This is the flexible blade that flicks dirt off the floor in a robot cleaner's roller. Radii are from the roller's axis, lengths from the core's left end.

- Core: 152 mm long, 21 mm across. The blade sits in a groove 2.1 mm wide whose flat floor lies 8 mm from the axis. Seen from above, the groove is a flat V: as the roller turns, its middle trails its ends by 9 mm, half of that on each side of the axis.
- The floor is at radius 20; the housing at 21.7.
- Two fixed bars, 2 mm wide, cross under the roller at 51 and 101 mm. Their upper faces are at radius 12.4.
- Speed 1,050 rpm; a jam puts 0.13 N m on the roller.
- Grit, damp and cleaning agents.
- 100,000 a year.

EPDM stands damp and cleaners and springs back after each pass. The blade is 2 mm thick and follows the groove's V, so it meets the floor a little at a time. Its foot is flat, 8 mm from the axis, and it ends on a cylinder of radius 20, so all of it but the notches reaches the floor although the V wanders from the axis.

Of its height, 1.5 to 2.5 mm sits in the groove and is bonded; up to 10 mm is free to bend. In a jam the tip sees 0.13 N m/20 mm = 6.5 N. Over the full length that bends the root with 65 N mm on 101 mm³, 0.6 MPa, which is little for rubber. A stone catches only a short piece, say 10 mm: 65 N mm on 6.7 mm³ would be 10 MPa, so the blade can't stand up to it and folds down on the core. There, at radius 12.5, the jam pulls with 0.13 N m/12.5 mm = 10.4 N on 20 mm², 0.5 MPa, which the rubber bears.

Two notches, 4 mm wide and cut down to a flat 11.5 mm from the axis, let the bars pass with 1 mm at each side. Over the bars the blade's face is up to 2.7 mm off the axis, so the notch's corner runs at radius √(11.5² + 2.7²) = 11.8 and clears them by 0.6 mm. The blade is pressed in a simple two-part mould, as it has no undercut.

The part in CadQuery (millimetres):

```python
"""Roller blade, drawn pointing up. The roller's axis is the x axis, and the core's left end is at x = -73."""

import cadquery as cq

ROLLER_AT = (-10, 20)
ROLLER_X = (-73, 79)
CORE_R = 10.5
ROLLER_R = ROLLER_AT[1]  # the blade reaches as far as the axis is above the floor
BLADE_T, BLADE_FOOT, CHEVRON, GUARD_BARS = 2, 8, 4.5, (-22, 28)
FAR = 260


def chevron(thick):
    """Plan of a blade: a flat V that leads the dirt to the middle."""
    x0, x1 = ROLLER_X
    path = [(x0, -CHEVRON), ((x0 + x1) / 2, CHEVRON), (x1, -CHEVRON)]
    return [(x, y - thick / 2) for x, y in path] + [(x, y + thick / 2) for x, y in path[::-1]]


def make_blade():
    roller = cq.Workplane("YZ").circle(ROLLER_R).extrude(FAR, both=True)
    slots = (
        cq.Workplane("XY")
        .workplane(offset=CORE_R + 1)
        .pushPoints([(x, 0) for x in GUARD_BARS])
        .rect(4, 20)
        .extrude(ROLLER_R - CORE_R)
    )
    return (
        cq.Workplane("XY")
        .workplane(offset=BLADE_FOOT)
        .polyline(chevron(BLADE_T))
        .close()
        .extrude(ROLLER_R + 1 - BLADE_FOOT)
        .intersect(roller)
        .cut(slots)
    )


result = make_blade()
```
